This gear does two jobs in an actuator: it takes the drive from the motor, and its side is the track for a drag brake that holds the load together with the motor's detent.

It meshes with a 17-tooth steel pinion, module 0.7, 20°, at 26.95 mm centres and a ratio of 60:17. The motor gives 0.25 N m at 150 rpm, reversing. The gear is fixed on a hardened shaft seat, 8.03 mm in diameter and 5 mm long, against a shoulder.

On the shoulder side, two phenolic pads, 7.85 mm across, press with 30 N each at 15.5 mm radius. The other side runs on a 14 mm bronze bush flange and takes their 60 N. Everything is greased. Build quantity is 3,000 a year.

Sixty teeth of module 0.7 make a wheel 43.4 mm over the tips. The tooth load is 0.25/0.00595 = 42 N, and 42/(5 × 0.7 × 0.4) is only 30 MPa, so strength does not choose the material. The sides do: one is rubbed by the pads, the other by the bush. Case-hardened 16MnCr5 resists both.

The wheel stays a plain disc, 5 mm thick, without hub, web or lightening holes. The pads sweep out to 19.4 mm radius and the tooth roots begin at 20.1 mm, so the track is unbroken.

The blank is turned, hobbed and hardened. The bore is then ground to 8 mm, leaving 0.03 mm of interference on the shaft. This carries the torque without a keyway. Chamfers of 0.3 mm at both mouths start the press fit.

CAD program (build123d, mm):

```python
"""First wheel."""

from functools import cache
from math import acos, cos, degrees, pi, radians, sin, tan
from build123d import *

LEAD_IN = 0.5
PRESSURE_ANGLE = 20
SPUR_MODULE = 0.7
SPUR_BACKLASH = 0.07
FIRST_TEETH = 60
FIRST_W = 5
FIRST_BORE = 8


def polar(r, angle):
    return r * cos(radians(angle)), r * sin(radians(angle))


def bored(d, start, end, edge=LEAD_IN):
    """The outline of a bore with a chamfer at each mouth."""
    return [(d / 2 + edge, start), (d / 2, start + edge), (d / 2, end - edge), (d / 2 + edge, end)]


def turned(outside, inside=None):
    """A body of revolution about z between two outlines, both given with z rising."""
    inside = inside or [(0, outside[0][1]), (0, outside[-1][1])]
    with BuildPart() as body:
        with BuildSketch(Plane.XZ):
            with BuildLine():
                Polyline(*outside, *inside[::-1], close=True)
            make_face()
        revolve(axis=Axis.Z)
    return body.part


@cache
def gear_outline(module, teeth, backlash):
    """Involute teeth, the first on +x."""
    angle, pitch = radians(PRESSURE_ANGLE), module * teeth / 2
    base, tip, root = pitch * cos(angle), pitch + module, pitch - 1.25 * module
    low = max(base, root)

    def half(r):
        roll = acos(min(base / r, 1))
        return degrees((pi * module / 2 - backlash) / (2 * pitch) + tan(angle) - angle - tan(roll) + roll)

    with BuildLine() as tooth:
        for s in (-1, 1):
            ThreePointArc(*(polar(r, s * half(r)) for r in (low, (low + tip) / 2, tip)))
            if low > root:
                Line(polar(root, s * half(low)), polar(low, s * half(low)))
        ThreePointArc(polar(tip, -half(tip)), (tip, 0), polar(tip, half(tip)))
        ThreePointArc(polar(root, half(low)), polar(root, 180 / teeth), polar(root, 360 / teeth - half(low)))
    return Face(Wire([edge.rotate(Axis.Z, 360 * k / teeth) for k in range(teeth) for edge in tooth.edges()]))


def spur_teeth(teeth):
    return gear_outline(SPUR_MODULE, teeth, SPUR_BACKLASH)


with BuildPart() as gear:
    extrude(spur_teeth(FIRST_TEETH), amount=FIRST_W)
    add(turned(bored(FIRST_BORE, 0, FIRST_W, 0.3)), mode=Mode.SUBTRACT)

result = gear.part
```
